A service platform on a crane's trolley is open at one end, where a fitter could step off. Three bars, one above the other, close that end; this part is one of them.

- It spans two upright posts of 38 mm square tube, whose facing sides are 481 mm apart. The posts stand 19 mm out of line, so these sides overlap by only 19 mm.
- The bars' centres are 547, 847 and 1172 mm above the platform's grating.
- Beside the bars, the platform's upturned edge stands 67 mm above the grating.
- The top of the highest bar should stay level with the posts' tops, 1197 mm above the grating.
- Someone may fall against a bar: 1 kN, level, at its middle.
- No opening between bars may exceed 500 mm.
- The trolley works in damp, corrosive air.

Twelve cranes a year need 36.

The bar must take 1 kN across its middle. With its ends taken as free to turn, the moment is 1000 × 481 / 4 = 120 N m. Flat bar of 50.8 × 9.5 mm, set on edge, has a modulus of 769 mm³ in that direction, so the stress is 156 MPa, under the 235 MPa of mild steel. Welded ends lower it further.

On edge, the flat's 51 mm height also narrows the openings: 249 mm between the lower two bars and 274 mm between the upper two. The widest is under the lowest bar, 455 mm down to the platform's upturned edge. The highest bar's edge comes level with the posts' tops.

A flat is thinner than the 19 mm that the posts' faces share, so, set in the middle of that overlap, it butts on both and can be welded all round. It has no hollow for damp to collect in and needs no plugs. Each bar is a single length of 481 mm with two square saw cuts.

The model, in build123d:

```python
"""Return rail, drawn upright: z runs along the bar from one end, and x is vertical once it is fitted."""

import math
from collections import namedtuple
from itertools import groupby
from build123d import *

ON_BASE = (Align.CENTER, Align.CENTER, Align.MIN)
Section = namedtuple("Section", "type w h wall r", defaults=(0, 0, 0))


def tan(angle):
    return math.tan(math.radians(angle))


INCH, TUBE_WALL = 25.4, 3.2
T5 = 4.76
T6 = 6.35
T10 = 9.53
PITCH = {3: 0.5, 6: 1, 8: 1.25, 10: 1.5, 12: 1.75, 16: 2, 20: 2.5, 22: 1.5, 24: 3, 45: 4.5}
SMALL_TUBE = Section("box", 2 * INCH, 2 * INCH, T5, 6)
STRAP = Section("rect", 2 * INCH, T10)
THIN_FLAT = Section("rect", 2 * INCH, T6)
CROSS_BEAM = Section("box", 6 * INCH, 10 * INCH, T6, 12)
CROSS_X = 750
END_TIE_X = 1320
FENCE_POST = Section("box", 1.5 * INCH, 1.5 * INCH, TUBE_WALL, 4)
TRAY_IN, TRAY_OUT = CROSS_X + CROSS_BEAM.w / 2 + THIN_FLAT.h, END_TIE_X + SMALL_TUBE.w / 2
TRAY_WIDE = TRAY_OUT - TRAY_IN
RETURN_LONG = TRAY_WIDE + THIN_FLAT.h - FENCE_POST.w  # across the open end of the single tray


def outline(section):
    """The sketch of a stock section."""
    kind, w, h, wall, r = section
    with BuildSketch() as sketch:
        if kind == "rect":
            Rectangle(w, h)
        elif kind == "tube":
            Circle(w / 2)
            Circle(w / 2 - wall, mode=Mode.SUBTRACT)
        elif kind == "box":
            RectangleRounded(w, h, r)
            RectangleRounded(w - 2 * wall, h - 2 * wall, r - wall, mode=Mode.SUBTRACT)
        elif kind == "angle":
            Polygon((0, 0), (w, 0), (w, wall), (wall, wall), (wall, h), (0, h), align=None)
        else:
            Rectangle(w, h, align=(Align.CENTER, Align.MIN))
            with Locations((0, wall)):
                Rectangle(w - 2 * wall, h, align=(Align.CENTER, Align.MIN), mode=Mode.SUBTRACT)
    return sketch.sketch


def drill(holes):
    """Threads stand at their major diameter; a blind one has three pitches of core hole under it. A blind reamed hole ends in the drill's cone."""
    for (d, depth, threaded, blind, reamed), alike in groupby(holes, lambda hole: hole[2:]):
        with Locations(*(Plane(Vector(hole.at), z_dir=hole.along) for hole in alike)):
            Cylinder(d / 2, depth, align=ON_BASE, mode=Mode.SUBTRACT)
            if threaded and blind:
                Cylinder((d - PITCH[d]) / 2, depth + 3 * PITCH[d], align=ON_BASE, mode=Mode.SUBTRACT)
            if reamed and blind:
                with Locations((0, 0, depth)):
                    Cone(d / 2, 0, d / 2 / tan(59), align=ON_BASE, mode=Mode.SUBTRACT)


section = STRAP
length = RETURN_LONG
holes = ()

with BuildPart() as part:
    extrude(outline(section), length)
    drill(holes)

result = part.part
```
